It stands beside a quadcopter's nose camera and takes the crash before the lens does.

Datum: x = 0 on the guard's inner face, x outward; nose toward −y; floor at z = 0.

- Bottom plate: z = 1.3 to 4.3, front edge at y = −78.5. M2 screw from below at (3, −71.7).
- Deck: z = 31.8 to 33.8, front edge at y = −75.5. M2 screw from above at the same x and y.
- Cross brace: 4 mm across, axis at y = −82, z = 4, ending at x = −0.2. An M2 screw enters it through the guard.
- Camera plate: x = −0.2 to 1.3. Above z = 19.5 it has a tab 3.9 wide at y = −72.2; below, it reaches forward to y = −84.6.
- The lens rim swings forward to y = −90.6 at z = 19.5. The camera's screws need access from the side.
- 100 N straight back on the front.
- 3,000 a year; no budget for dies.

A knock of 100 N on a slim bow calls for metal, and without dies that means milling. I use 6061-T6, 6 mm wide.

From the side it is a bow of 16.8 mm outer radius. Its front lies at y = −92.5, and at the lens rim's height it is still 1.7 mm ahead. The open middle gives access to the camera's screws. The bow is 1.8 mm thick at its thinnest. Over the 20.5 mm opening it sees 100 × 20.5 / 4 = 513 N mm on 3.2 mm³, or 160 MPa, against a yield of about 275.

A 4 mm foot lies on the bottom plate and a 3 mm tongue under the deck, both tapped M2. The steps in front stand 0.2 mm off the plates' edges, so a hard knock is passed on to them and not only to the screws. Drilled reliefs let those edges go right into the corners.

On the inner face, a 4 mm pocket and a rebate, both 1.3 mm deep, locate the camera plate.

CAD program (FreeCAD, mm):

```python
"""Left guard. Its inner face lies on x = 0; y and z are the craft's."""

import FreeCAD as App
import Part
from FreeCAD import Vector
from math import acos, atan2, cos, degrees, hypot, radians, sin

M2 = 2
M2_CLEAR = 2.2
HEAD_H = 1.3
PLATE_T, RING_T, DECK_T, CHEEK_T = 3, 1.5, 2, 1.5
RING_RISE = 24
DECK_RISE = 2
BAY_H = RING_RISE + RING_T + DECK_RISE
Z_PLATE = HEAD_H
Z_BAY = Z_PLATE + PLATE_T
Z_DECK = Z_BAY + BAY_H
Z_TOP = Z_DECK + DECK_T
NOSE_X, NOSE_Y = 13.2, -71.7  # screws of the guards
SPINE_NOSE = -78.5
GUARD_W, GUARD_R, GUARD_Y, GUARD_CHIN, GUARD_EDGE = 6, 16.8, -75.7, 23, 0.3
GUARD_INNER_R, GUARD_INNER_Y, TONGUE_T, FOOT_T, FOOT_Y, GUARD_END = 13.4, -77, 3, 4, -85, -68.5
GUARD_X = NOSE_X - GUARD_W / 2
BRACE_Y, BRACE_Z, BRACE_BOSS_R = -82, 4, 2.7
GUARD_STEP = SPINE_NOSE - 0.2
GUARD_RELIEFS = [(GUARD_Y + 0.7, Z_DECK + 0.7), (GUARD_STEP + 0.7, Z_BAY - 0.7)]  # drilled, so that the plates' edges go right in
POCKET_Y = -72.2
POCKET_W = 4
REBATE_Y = -85
PIVOT_Z = 19.5
CAMERA_W = 20
POCKET_DEPTH = CAMERA_W / 2 + CHEEK_T - GUARD_X


def polar(r, angle, about=(0, 0)):
    return about[0] + r * cos(radians(angle)), about[1] + r * sin(radians(angle))


def arc(r, start, end, about):
    points = [Vector(0, *polar(r, angle, about)) for angle in (start, (start + end) / 2, end)]
    return Part.Arc(*points).toShape()


def polyline(*points):
    return Part.makePolygon([Vector(0, *point) for point in points]).Edges


def guard_outline():
    """The guard from the side, in the craft's y and z, and its two corners to round."""
    centre, brace = (GUARD_Y, Z_TOP - GUARD_R), (BRACE_Y, BRACE_Z)
    chin = polar(GUARD_R, 180 + GUARD_CHIN, centre)
    away = (chin[0] - BRACE_Y, chin[1] - BRACE_Z)
    touch_angle = degrees(atan2(away[1], away[0]) + acos(BRACE_BOSS_R / hypot(*away)))
    touch = polar(BRACE_BOSS_R, touch_angle, brace)
    under, step, heel = Z_DECK - TONGUE_T, GUARD_STEP, Z_BAY + FOOT_T
    inner_centre = (GUARD_INNER_Y, under - GUARD_INNER_R)
    cheek = polar(GUARD_INNER_R, 195, inner_centre)
    side = Part.Wire([
        arc(GUARD_R, 90, 180 + GUARD_CHIN, centre),
        *polyline(chin, touch),
        arc(BRACE_BOSS_R, touch_angle, 270, brace),
        *polyline(polar(BRACE_BOSS_R, 270, brace), (step, Z_PLATE), (step, Z_BAY), (GUARD_END, Z_BAY), (GUARD_END, heel), (FOOT_Y, heel), cheek),
        arc(GUARD_INNER_R, 195, 90, inner_centre),
        *polyline((GUARD_INNER_Y, under), (GUARD_END, under), (GUARD_END, Z_DECK), (GUARD_Y, Z_DECK), (GUARD_Y, Z_TOP)),
    ])
    return Part.Face(side), [(FOOT_Y, heel), cheek]


outline, corners = guard_outline()
guard = outline.extrude(Vector(GUARD_W, 0, 0))
middles = [Vector(GUARD_W / 2, *corner) for corner in corners]
guard = guard.makeFillet(4, [e for e in guard.Edges if any(e.CenterOfMass.distanceToPoint(m) < 0.01 for m in middles)])
# the edges of both side faces: all but those that run across the guard
guard = guard.makeChamfer(GUARD_EDGE, [e for e in guard.Edges if e.BoundBox.XLength < GUARD_W / 2])

for y, z in [(BRACE_Y, BRACE_Z), *GUARD_RELIEFS]:
    guard = guard.cut(Part.makeCylinder(M2_CLEAR / 2, GUARD_W, Vector(0, y, z), Vector(1, 0, 0)))

pocket = Part.makeBox(2 * POCKET_DEPTH, POCKET_W, BAY_H, Vector(-POCKET_DEPTH, POCKET_Y - POCKET_W / 2, PIVOT_Z))  # takes the cheek's tab
rebate = Part.makeBox(2 * POCKET_DEPTH, BAY_H, BAY_H, Vector(-POCKET_DEPTH, REBATE_Y, PIVOT_Z - BAY_H))  # takes the cheek's foot
screw = Part.makeCylinder(M2 / 2, 2 * BAY_H, Vector(GUARD_W / 2, NOSE_Y, PIVOT_Z - BAY_H))
guard = guard.cut(pocket).cut(rebate).cut(screw)

result = guard.removeSplitter()
Part.show(result)
```
